Two of these go into each air-driven rotary table, 6,000 a year. The part is a double-acting piston that also drives a gear. Take the middle of its 73 mm long, 15 mm bore as datum.

The gear has 14 teeth, module 0.8, 20 degrees; its axis is 12 mm from the bore's axis, and the rack's reference line must lie 6.0 mm from the gear's axis. Travel is 9.3 mm each way. The gear's window in the bore wall reaches 6.9 mm each way, and neither seals nor guide rings may enter it.

Fitted to the piston are two lip seals (15 x 11 x 2.4 mm), two split plastic guide rings (13 mm inside, 14.85 outside, 3 wide) and a magnet, 4 mm in diameter and 5 long, which switches outside the wall opposite the gear must sense. Air at 1 MPa is dry and unlubricated. At the end of travel the piston lands on a rubber pad with 353 N.

Dry air and hard-worked teeth call for a stainless steel that hardens, so the rack is 420. It is turned with its grooves, then milled and toothed, and the teeth are induction hardened.

A diameter of 14.6 mm keeps the steel clear of the bore while the guide rings carry it. At 52 mm long it stops 1.2 mm short of the bore's ends. The ring grooves are 18.2 mm from the middle: at full travel a ring's inner edge, with its play, is at 7.3 mm, just outside the window. The seals sit further out, at 23 mm.

Eleven tooth gaps are cut in a 30 mm flat, with the reference line 6 mm from the rack's axis. At the tips the teeth are 5.3 mm wide, because the bar is round.

A 12 mm wide notch in the back clears steel from round the magnet, as 420 is magnetic and would short its field. A 4.1 mm cradle holds the magnet along the stroke. Chamfered ends help the seals on.

The model, in build123d:

```python
"""Rack piston. Along x, with the teeth toward +y."""

from math import pi, radians, tan
from build123d import *

BORE_Y = 12
MODULE, TEETH, SHIFT, PRESSURE_ANGLE, BACKLASH = 0.8, 14, 0.5, 20, 0.06  # the backlash comes off pinion and rack alike
PITCH_R = MODULE * TEETH / 2
DATUM_R = PITCH_R + SHIFT * MODULE
RACK_D, RACK_L, RACK_LEAD, FLAT_L, GAPS = 14.6, 52, 0.5, 30, 11
RACK_PITCH_Y = BORE_Y - DATUM_R
WEAR_X = 18.2
WEAR_ID = 13
WEAR_GROOVE_W = 3.3
SEAL_X = 23
SEAL_ID = 11
SEAL_GROOVE_W = 2.8
MAGNET_Y = 5
CRADLE_D = 4.1
CRADLE_L = 6
NOTCH_W, NOTCH_Y = 12, 4.2  # keeps the rack's steel from shorting the magnet's field
SIDES = (-1, 1)

tip, root = RACK_PITCH_Y + MODULE, RACK_PITCH_Y - 1.25 * MODULE
with BuildPart() as rack:
    Cylinder(RACK_D / 2, RACK_L, rotation=(0, 90, 0))
    chamfer(rack.edges().filter_by(GeomType.CIRCLE), RACK_LEAD)
    with BuildSketch():
        for x, width, d in ((WEAR_X, WEAR_GROOVE_W, WEAR_ID), (SEAL_X, SEAL_GROOVE_W, SEAL_ID)):
            with Locations(*[(s * x, d / 2) for s in SIDES]):
                Rectangle(width, RACK_D, align=(Align.CENTER, Align.MIN))
    revolve(axis=Axis.X, mode=Mode.SUBTRACT)
    with BuildSketch():
        with Locations((0, tip)):
            Rectangle(FLAT_L, RACK_D, align=(Align.CENTER, Align.MIN))
        with Locations((0, tip)), GridLocations(pi * MODULE, 0, GAPS, 1):
            Trapezoid(MODULE * (pi / 2 + 2 * tan(radians(PRESSURE_ANGLE))) + BACKLASH, tip - root, 90 - PRESSURE_ANGLE,
                      rotation=180, align=(Align.CENTER, Align.MIN))
        with Locations((0, -NOTCH_Y)):
            Rectangle(NOTCH_W, RACK_D, align=(Align.CENTER, Align.MAX))
    extrude(amount=RACK_D, both=True, mode=Mode.SUBTRACT)
    with Locations((0, -MAGNET_Y, 0)):
        Cylinder(CRADLE_D / 2, CRADLE_L, rotation=(0, 90, 0), mode=Mode.SUBTRACT)
        with GridLocations(CRADLE_L, 0, 2, 1):
            Sphere(CRADLE_D / 2, rotation=(0, 90, 0), mode=Mode.SUBTRACT)

result = rack.part
```
